Each end of a gantry beam needs a closing piece that also stops the tool carriage. Positions are from the beam's lower front edge. The beam offers M6 threads at 127 behind and 16 up, 9 behind and 9 up, and 61 behind and 58 up. The beam's cover reaches 21 ahead and 130 up, its top sloping down to 106 at the front; a motor guard reaches 244.5 behind. The carriage strikes a 30 mm buffer with an M6 stud 12 long, at 17 ahead and 62 up, with about 2.2 kN outwards. An M8 x 1 sensor sits 22 ahead and 22 up. A belt's M5 tension screw passes 141 behind and 64 up. Cables pass at 215 behind and 20 up, and at 40 behind and 32 up, where grommets with 18.5 flanges stand 2 proud from the next plate. 240 a year; the part is in plain view.

The buffer is ahead of the beam, so the plate has to carry the blow back to its screws. The line through the two nearest ones passes 56 mm from the buffer: 2,200 N x 56 mm = 123 N m. With 15 mm of 6061-T6 and only 100 mm of width at work, that gives 33 MPa. The thickness also holds the buffer's 12 mm stud.

The outline covers its neighbours: 33 ahead to back the whole buffer, 135 high to top the cover by 5, and 245 behind to hide the guard's end. A large radius of 120 eases the slope into the flat top.

All holes go right through, so the same plate serves both ends of the beam; the tension screw's hole is simply unused at one. The cable holes are 22, which lets the grommets' flanges sit inside. Laser cutting gives the shape, the holes are drilled and tapped, and tumbling breaks the edges before powder coating.

The part in CadQuery (millimetres):

```python
"""End plate."""

import cadquery as cq

CLEAR = {3: 3.4, 4: 4.5, 5: 5.5, 6: 6.6, 8: 9, 10: 11}
SWITCH_D = 8
BEAM_D = 135
BEAM_PORTS = [(-127, 16), (-9, 9), (-61, 58)]
COVER_KNEE = -70
COVER_BROW = 106
END_T, END_X, END_TOP = 15, (-245, 33), 135
END_CABLES = (-215, 20)
BEAM_CABLES = (-40, 32)
Y_BELT_Z = 64
Y_BUFFER, Y_SWITCH = (17, 62), (22, 22)
SLIDER_T = 12

Y_JACK = (-BEAM_D - SLIDER_T / 2, Y_BELT_Z)

BROW = (END_X[1], COVER_BROW + 4)
KNEE = (COVER_KNEE + 5, END_TOP)
BACK = (END_X[0], END_TOP)


def corner(point):
    """Selects the edge through the plate at a corner of its outline."""
    return cq.selectors.NearestToPointSelector((point[0], 0, point[1]))


plate = (
    cq.Workplane("XZ")
    .polyline([(END_X[0], 0), (END_X[1], 0), BROW, KNEE, BACK])
    .close()
    .extrude(END_T / 2, both=True)
    .edges("|Y and <Z").fillet(6)
    .edges(corner(KNEE)).fillet(120)
    .edges(corner(BROW)).fillet(8)
    .edges(corner(BACK)).fillet(8)
)

plate = (
    plate.copyWorkplane(cq.Workplane("XZ", origin=(0, -END_T / 2, 0)))
    # What passes through both this plate and the next one, which carries the grommets.
    .pushPoints(BEAM_PORTS).hole(CLEAR[6])
    .pushPoints([Y_JACK]).hole(CLEAR[5])
    .pushPoints([END_CABLES, BEAM_CABLES]).hole(22)
    .pushPoints([Y_BUFFER]).hole(6)
    .pushPoints([Y_SWITCH]).hole(SWITCH_D)
)

result = plate
```
